Stand the shoulder joint of a robot's arm on its turret disc. The joint's axis is level, 65 mm above the disc. Its flange face is the datum: it has a 27.7 mm pilot 2.5 mm high, six M5 threads on a 48 mm circle, which begin 5.5 mm below the face, and, midway between them, six 8 mm pins standing 4.5 mm proud. The disc offers four M6 threads, 6.5 and 18.5 mm from the datum and 44 mm to each side of the axis. Leads come up from the disc 16 mm from the datum, through a 15 mm socket, and turn into the joint's hollow middle; a fitter must reach their plug. The joint slips at 330 N·m. Outdoor use, hosed down, 120 a year.

All of the joint's torque passes from pins to foot. Each pin carries 330/(6 × 0.024) = 2.3 kN, which presses on its hole with 2,300/(8 × 4.5) = 64 MPa. That suits 6061, milled from solid at this number.

The flange wall is 8 mm thick. Behind it the 28 mm deep, 80 mm round body is hollowed to 58 mm, open at the far side: the fitter reaches the flange screws and the plug through it. An 11 mm rim remains, with three M3 threads for a cover.

The pin holes are 8.04 mm and centre the joint; the 28 mm pilot seat only guides it in. A 22 mm hole passes the leads on, and a 15 mm bore from the foot holds their socket.

The foot is 102 mm long and 12 mm thick. At slip its screws take 330/0.088/2 = 1.9 kN each.

The part in CadQuery (millimetres):

```python
"""Shoulder bracket. z runs along the shoulder's axis from the joint's flange; y is up."""

import math
import cadquery as cq

PITCH = {2: 0.4, 2.5: 0.45, 3: 0.5, 4: 0.7, 5: 0.8, 6: 1, 8: 1.25}
CLEAR = {2: 2.4, 2.5: 2.9, 3: 3.4, 4: 4.5, 5: 5.5, 6: 6.6, 8: 9}
LEAD_IN = 0.5
SHAFT_BORE = 22
FLANGE_FACE = 37
PILOT_D = 28
PILOT_H = 2.5
PLANET_MODULE = 1
SUN_TEETH = 29
PLANET_TEETH = 19
PLANETS = 6
PLANET_TURN = 30
PLANET_PCD = PLANET_MODULE * (SUN_TEETH + PLANET_TEETH)
PIN_HOLE = 8.04
GEARED_FACE = 41
TURRET_Z = 126
SHOULDER_X = -35
SHOULDER_Z = 243
DISC_T = 15
WIRE_HOLE_D = 15
WIRE_HOLE_AT = 16
BRACKET_D, BRACKET_W, BRACKET_WALL, FOOT_L, FOOT_H = 80, 28, 8, 102, 12
FOOT_SCREWS = [(x, y) for x in (12.5, 24.5) for y in (-44, 44)]
ACCESS_D = 58
ACCESS_PCD = 67


def polar(radius, angle):
    return radius * math.cos(math.radians(angle)), radius * math.sin(math.radians(angle))


def ring(pcd, count, start=0):
    return [polar(pcd / 2, start + 360 * k / count) for k in range(count)]


def tap(body, spots, size, depth):
    """Blind threads, drilled three pitches deeper."""
    pitch = PITCH[size]
    body = body.pushPoints(spots).hole(size, depth)
    return body.pushPoints(spots).hole(round((size - pitch) * 20) / 20, depth + 3 * pitch)


DISC_Z = TURRET_Z + FLANGE_FACE
PLANET_SPOTS, OUTPUT_SCREWS = ring(PLANET_PCD, PLANETS, PLANET_TURN), ring(PLANET_PCD, PLANETS)
BRACKET_X = SHOULDER_X + GEARED_FACE
BRACKET_H = SHOULDER_Z - DISC_Z - DISC_T

foot = FOOT_H - BRACKET_H
bracket = (
    cq.Workplane("XY")
    .circle(BRACKET_D / 2)
    .extrude(BRACKET_W)
    .union(cq.Workplane("XY").center(0, -BRACKET_H / 2).rect(56, BRACKET_H).extrude(BRACKET_W))
    .union(cq.Workplane("XY").center(0, foot - FOOT_H / 2).rect(FOOT_L, FOOT_H).extrude(BRACKET_W))
    .edges("|Z")
    .filter(lambda e: abs(abs(e.Center().x) - 28) < 0.1)
    .fillet(6.5)
)

# The pilot's seat, the shaft's bore and the access bore, with their lead-ins
seat_depth = PILOT_H + 0.3
bores = (
    cq.Workplane("XZ")
    .polyline([
        (0, 0),
        (PILOT_D / 2 + LEAD_IN, 0),
        (PILOT_D / 2, LEAD_IN),
        (PILOT_D / 2, seat_depth),
        (SHAFT_BORE / 2, seat_depth),
        (SHAFT_BORE / 2, BRACKET_WALL),
        (ACCESS_D / 2, BRACKET_WALL),
        (ACCESS_D / 2, BRACKET_W - LEAD_IN),
        (ACCESS_D / 2 + LEAD_IN, BRACKET_W),
        (0, BRACKET_W),
    ])
    .close()
    .revolve(360, (0, 0), (0, 1))
)
bracket = bracket.cut(bores)

bracket = (
    bracket.copyWorkplane(cq.Workplane("XY", origin=(0, 0, BRACKET_W)))
    .pushPoints(OUTPUT_SCREWS)
    .hole(CLEAR[5])
    .pushPoints(PLANET_SPOTS)
    .hole(PIN_HOLE)
)
bracket = tap(bracket, ring(ACCESS_PCD, 3, 90), 3, 6)

bracket = (
    bracket.copyWorkplane(cq.Workplane("XZ", origin=(0, -BRACKET_H, 0)))
    .pushPoints([(0, WIRE_HOLE_AT)])
    .hole(WIRE_HOLE_D, BRACKET_H - ACCESS_D / 2 + 2)  # for the cables
    .pushPoints([(y, x - BRACKET_X) for x, y in FOOT_SCREWS])
    .hole(CLEAR[6], FOOT_H)
)

result = bracket
```
